- Houses a reversible ratchet and joins it to a tilting handle. Datum: drive axis, x toward the handle, z from mid-thickness.
- Gear: 20.5 mm over tips, z −3.05 to 2.95; 17.85 mm pilot up to z 4.65.
- Pawl: wedges on flat walls 10.4 mm from the drive axis, normals at ±67.3°.
- Cover: 1 mm, top at z −3.1, arcs R10.95 at x 0 and R5.35 at x 14.5; DIN 472 circlip 22 x 1 below.
- Lever at x 18: 7.9 mm barrel, 1 mm O-ring in a 6.4 mm groove; 10.3 mm tab above z 5.05, swinging ±35°; lip, z −3.0 to −2.1, stops on an R4.8 arc at x 14.5.
- Hinge at x 41: 11.2 mm fork slot, 6.5 mm shank, 5 mm ball pressed with 47 N to hold every 30° up to ±90°; wave washer 9.32 mm, 0.76 mm free.
- 202 N·m proof torque; grit and damp; 50,000 a year.

The head takes the full proof torque and has a closed, rounded shape, so it is drop forged in 42CrMo4, milled, hardened to 45 HRC and chromed. Its sides are crowned by 0.8 mm toward each face, which gives the dies their draft.

The pocket's front radius of 10.4 mm clears the gear's tips by 0.15 mm. An 18 mm bore, 1.8 mm deep, takes the pilot and leaves 1.1 mm of roof. The cover's ledge lies at z −3.0, so the cover can be pushed up 0.1 mm while the circlip enters its 1.1 mm groove.

The lever's 8 mm bore squeezes the O-ring by nearly 20%; a 30° lead-in guides the ring in. A fan-shaped recess, 0.9 mm deep, sinks the tab.

The tang is 11 mm wide, which leaves 0.2 mm in the slot, and has a 0.4 mm recess for the washer. Its seven notches are cut at R1.5, tighter than the ball, so the ball rests on two edges without slack.

CAD program (build123d, mm):

```python
"""Head."""

from math import acos, cos, degrees, radians, sin, tan
from build123d import *

HEAD_T, NOSE_R, CROWN, EDGE_R = 11.8, 15.5, 0.8, 0.5
FLANK_R, FLANK_ANGLE, HOLLOW_R, HOLLOW_ANGLE = 85, 10, 200, 8
LEVER_X, SHOULDER_X, HINGE_X = 18, 33, 41
FAN_DEPTH, FAN_REAR_R, FAN_FRONT_R, FAN_FRONT_X = 0.9, 32, 22, 39  # the lever's recess: floor arcs, walls at 45 degrees
STEP_R = 35.2  # where the faces rise to the thicker tang
TANG_W, TANG_R, TANG_ROOT_R = 11, 6.5, 0.5
NOTCHES, NOTCH_STEP, NOTCH_R, NOTCH_DEPTH = 7, 30, 1.5, 0.9
POCKET, COVER_SEAT = (10.4, 4.8), (11, 5.4)  # teardrops: front and rear radius
POCKET_L, ROOF_T = 14.5, 2.9  # between those two centres; over the pocket
LEVER_BORE_D, LEVER_LEAD_IN = 8, 0.35
PILOT_BORE_D = 18
PILOT_DEPTH = 1.8
RING_GROOVE_D, RING_GROOVE_W, RING_T, RING_LIP = 23, 1.1, 1, 0.8  # groove for a DIN 472 circlip 22 x 1
WASHER_SEAT_D, WASHER_SEAT_DEPTH, PIVOT_BORE_D = 9.6, 0.4, 6.6
END_PLAY = 0.1
LEAD_ANGLE = 30
KNOB_SEAT_D = 8.8
LIP_T = 0.9
COVER_T = 1
TOP = HEAD_T / 2
FAN_Z, ROOF_Z = TOP - FAN_DEPTH, TOP - ROOF_T
RING_Z = RING_LIP - TOP
COVER_Z = RING_Z + RING_T
FLOOR_Z = COVER_Z + COVER_T  # the cover's inner face, as the gear's O-ring presses it onto the circlip
LEDGE_Z = RING_Z + RING_GROOVE_W + COVER_T  # pushed home, the cover leaves the whole groove open
GEAR_Z0 = FLOOR_Z + END_PLAY / 2
FOOT_Z = GEAR_Z0 + END_PLAY / 2
LEVER_FLOOR_Z = FOOT_Z + LIP_T - END_PLAY
NOTCH_PITCH_R = TANG_R - NOTCH_DEPTH + NOTCH_R
UP, DOWN = (Align.CENTER, Align.CENTER, Align.MIN), (Align.CENTER, Align.CENTER, Align.MAX)


def polar(r, angle):
    return r * cos(radians(angle)), r * sin(radians(angle))


def flare(length):
    return length * tan(radians(LEAD_ANGLE))


def head_outline(inset):
    with BuildSketch() as outline:
        with BuildLine():
            nose = CenterArc((0, 0), NOSE_R - inset, 180, -90)
            flank = JernArc(nose @ 1, nose % 1, FLANK_R - inset, -FLANK_ANGLE)
            hollow = JernArc(flank @ 1, flank % 1, HOLLOW_R + inset, HOLLOW_ANGLE)
            mirror(about=Plane.XZ)
            Line(hollow @ 1, ((hollow @ 1).X, -(hollow @ 1).Y))
        make_face()
    return outline.sketch


def head_body(half):
    """The teardrop with its crowned sides, which are the forging's draft."""
    with BuildPart() as body:
        loft([Pos(Z=z) * head_outline(CROWN * (z / TOP) ** 2) for z in (-half, 0, half)])
    return body.part


def tangent_angle(front, rear):
    """Direction of the normal of a teardrop's straight side."""
    return degrees(acos((front - rear) / POCKET_L))


def teardrop(front, rear):
    with BuildSketch() as drop:
        with BuildLine():
            (x, y), (u, v) = [polar(r, tangent_angle(front, rear)) for r in (front, rear)]
            ThreePointArc((x, y), (-front, 0), (x, -y))
            Line((x, -y), (POCKET_L + u, -v))
            ThreePointArc((POCKET_L + u, -v), (POCKET_L + rear, 0), (POCKET_L + u, v))
            Line((POCKET_L + u, v), (x, y))
        make_face()
    return drop.sketch


def fan_recess():
    with BuildPart() as fan:
        with Locations((0, 0, FAN_Z)):
            Cone(FAN_REAR_R, FAN_REAR_R + 2, 2, align=UP)
        with Locations((FAN_FRONT_X, 0, FAN_Z)):
            Cone(FAN_FRONT_R, FAN_FRONT_R + 2, 2, align=UP, mode=Mode.INTERSECT)
    return fan.part


with BuildPart() as head:
    add(head_body(TOP))
    fillet(head.edges().filter_by(Plane.XY).filter_by(GeomType.LINE, reverse=True), EDGE_R)
    split(bisect_by=Plane.YZ.offset(SHOULDER_X + 1), keep=Keep.BOTTOM)
    with BuildSketch(Plane.XZ):  # tang with its detent notches
        with Locations((HINGE_X, 0)):
            Circle(TANG_R)
            Rectangle(HINGE_X - SHOULDER_X, 2 * TANG_R, align=(Align.MAX, Align.CENTER))
            with PolarLocations(NOTCH_PITCH_R, NOTCHES, -NOTCH_STEP * (NOTCHES // 2), NOTCH_STEP * NOTCHES):
                Circle(NOTCH_R, mode=Mode.SUBTRACT)
            Circle(PIVOT_BORE_D / 2, mode=Mode.SUBTRACT)
    extrude(amount=TANG_W / 2 + 1, both=True)
    with BuildSketch():  # shoulders and tang sides
        with Locations((SHOULDER_X + 10, TANG_W / 2 + 5), (SHOULDER_X + 10, -TANG_W / 2 - 5)):
            RectangleRounded(20, 10, TANG_ROOT_R)
    extrude(amount=HEAD_T, both=True, mode=Mode.SUBTRACT)
    with Locations(Plane.XY.offset(TOP), Plane.YX.offset(TOP)):  # both faces run out on the tang
        Cone(STEP_R, STEP_R + 1, 1, align=UP, mode=Mode.SUBTRACT)
    with Locations(Location((HINGE_X, TANG_W / 2, 0), (-90, 0, 0))):
        Hole(WASHER_SEAT_D / 2, WASHER_SEAT_DEPTH)
    add(fan_recess(), mode=Mode.SUBTRACT)
    for sizes, z in ((POCKET, ROOF_Z), (COVER_SEAT, LEDGE_Z)):
        with BuildSketch(Plane.XY.offset(z)):
            add(teardrop(*sizes))
        extrude(amount=-HEAD_T, mode=Mode.SUBTRACT)
    with Locations((LEVER_X, 0, TOP)):  # the edge of this bore's floor stops the lever's lip
        CounterBoreHole(LEVER_BORE_D / 2, KNOB_SEAT_D / 2, FAN_DEPTH, TOP - LEVER_FLOOR_Z)
    with Locations((LEVER_X, 0, FAN_Z)):  # lead-in for the O-ring
        Cone(LEVER_BORE_D / 2, LEVER_BORE_D / 2 + flare(LEVER_LEAD_IN), LEVER_LEAD_IN, align=DOWN, mode=Mode.SUBTRACT)
    with Locations((0, 0, ROOF_Z)):
        Cylinder(PILOT_BORE_D / 2, PILOT_DEPTH, align=UP, mode=Mode.SUBTRACT)
    with Locations((0, 0, RING_Z)):
        Cylinder(RING_GROOVE_D / 2, RING_GROOVE_W, align=UP, mode=Mode.SUBTRACT)

result = head.part
```
